The foot of our camera mast is a square aluminium tube, 25 mm outside with 1.5 mm walls. Four M6 bolts cross it to hold steel braces, and tightening them would crush it. Design an insert that stops this and anchors the tube downward.

Heights from the tube's lower end: bolts at 49.5, 151.5, 220.5 and 322.5 mm, all in one direction. An M8 screw comes up on the axis and reaches 16 mm into the tube. The bore is 22 mm nominal; the tightest we have to expect is 21.45 mm, with rounded corners. The tube is lowered over the insert from above.

A snag at the antenna on the mast, 1,016 mm up, pulls with 30 N in any direction. 25 a year, outdoors.

One solid bar answers both needs: it backs the walls at every bolt and gives the M8 screw something to pull on. At 340 mm it reaches 17.5 mm past the highest bolt.

The bar is 21.2 mm square, to enter the tightest bore. In a nominal tube that leaves 0.4 mm a side, which the walls can close without harm. The long edges are chamfered 1.5 mm to clear the bore's round corners, and the top is chamfered so the tube finds its way on.

Stock bar is sawn, skimmed on two sides and drilled in a jig. The cross holes are 6.6 mm. The M8 thread is 20 mm deep in a 24 mm hole, so the screw's 16 mm engage fully, two diameters in aluminium.

At the lowest bolt the snag gives 30 N × 967 mm = 29 N·m. Through the drilled section that is at most about 32 MPa, low for 6061-T6 even if the tube carried nothing.

CAD program (build123d, mm):

```python
"""Mast core."""

from build123d import *

THIN = 2
CLEAR = {2.5: 2.9, 3: 3.4, 4: 4.5, 5: 5.5, 6: 6.6, 8: 9, 12: 12.5}  # clearance holes
TOP_Z = 162
DECK_Z = TOP_Z + THIN
RIM_SCREW_Y = 113
TUBE = 25
CROSS_T = 20  # thickness of the strap on which tube and core stand
BRACE_PITCH = 51
BRACE_HOLES = [RIM_SCREW_Y - TUBE / 2 + k * BRACE_PITCH for k in (-1, 0, 1)]  # from the heel
MAST_Z, SIDE_BRACE_Z = DECK_Z + CROSS_T, 355
MAST_BOLT_Z = [z + h for z in (MAST_Z, SIDE_BRACE_Z) for h in BRACE_HOLES[::2]]
CORE_L, CORE_SCREW, CORE_TAPPED, CORE_DRILL, CORE_DRILLED = 340, 8, 20, 6.8, 24  # a solid core in the foot takes the mast's moment and the bolts' squeeze
CORE, CORE_EDGE = 21.2, 1.5  # enters the tightest bore of extruded tube, 21.45 with round corners
ON = (Align.CENTER, Align.CENTER, Align.MIN)
FACING_Y = Rot(-90, 0, 0)  # turns z to +y
FLIPPED = Rot(0, 180, 0)

with BuildPart() as core:
    Box(CORE, CORE, CORE_L, align=ON)
    chamfer(core.edges().group_by(Axis.Z)[-1], CORE_EDGE)
    with BuildSketch() as section:
        Rectangle(CORE, CORE)
        chamfer(section.vertices(), CORE_EDGE)
    extrude(amount=CORE_L, mode=Mode.INTERSECT)
    with Locations([Pos(0, 0, z - MAST_Z) * FACING_Y for z in MAST_BOLT_Z]):
        Hole(CLEAR[6] / 2)
    with Locations(FLIPPED):
        Hole(CORE_SCREW / 2, CORE_TAPPED)
        Hole(CORE_DRILL / 2, CORE_DRILLED)

result = core.part
```
